A drawer's latch must rise evenly when only one handle is lifted. A shaft along the drawer carries the motion from end to end; this lever links the shaft to the latch.

- Shaft: 12 mm diameter, standing 13 mm out of the drawer's end face. The lever must turn with it.
- Latch pin: 8 mm diameter, parallel to the shaft and 40 mm to one side. It moves straight up, from 5 mm below the shaft's axis to 5 mm above.
- The pin's tip is 4 mm from the drawer's end face. The sheet that carries the pin is 24 mm from that face.
- Load: a hard pull of 200 N at the pin, either way.
- Hand operated, in oily air.
- 4,800 a year.

The pin travels straight while the lever swings, so its distance from the shaft changes from 40.3 to 40.0 mm and back. An open fork allows this. Its slot is 8.3 mm wide.

I cut the lever from 10 mm S235 by laser. Set 1 mm off the drawer, it overlaps the pin by 7 mm. Each prong is 5.35 mm wide. With 200 N acting 6 mm from the slot's root, it bends at 1,200 / 48 = 25 MPa.

The 22 mm hub leaves 5 mm round the shaft. Its bore is reamed to 12.05 mm. A 4 mm cross hole takes a spring pin through hub and shaft, which carries the 8 N·m and leaves 3 mm of metal at each side. Blackening is enough in oily air.

CAD program (CadQuery, mm):

```python
"""Balance lever."""

import cadquery as cq

BALANCE_D = 12
LEVER_ARM = 40
LEVER_T = 10
LEVER_HUB = 22
LIFT_PIN_D = 8
CROSS_PIN = 4

LEVER_BORE, LEVER_FORK = BALANCE_D + 0.05, LIFT_PIN_D + 0.3

hub = cq.Workplane("XY").circle(LEVER_HUB / 2).extrude(LEVER_T)
fork = (
    cq.Workplane("XY")
    .center(LEVER_ARM + 6, 0)
    .slot2D(16 + LEVER_FORK, LEVER_FORK)
    .extrude(LEVER_T)
)
bore = cq.Workplane("XY").circle(LEVER_BORE / 2).extrude(LEVER_T)
cross_hole = (
    cq.Workplane("XZ")
    .center(0, LEVER_T / 2)
    .circle(CROSS_PIN / 2)
    .extrude(LEVER_HUB, both=True)
)

lever = (
    cq.Workplane("XY")
    .box(LEVER_ARM + 7, 19, LEVER_T, centered=(False, True, False))
    .edges("|Z")
    .fillet(2)
    .union(hub)
    .cut(fork)
    .cut(bore)
    .cut(cross_hole)
)

result = lever
```
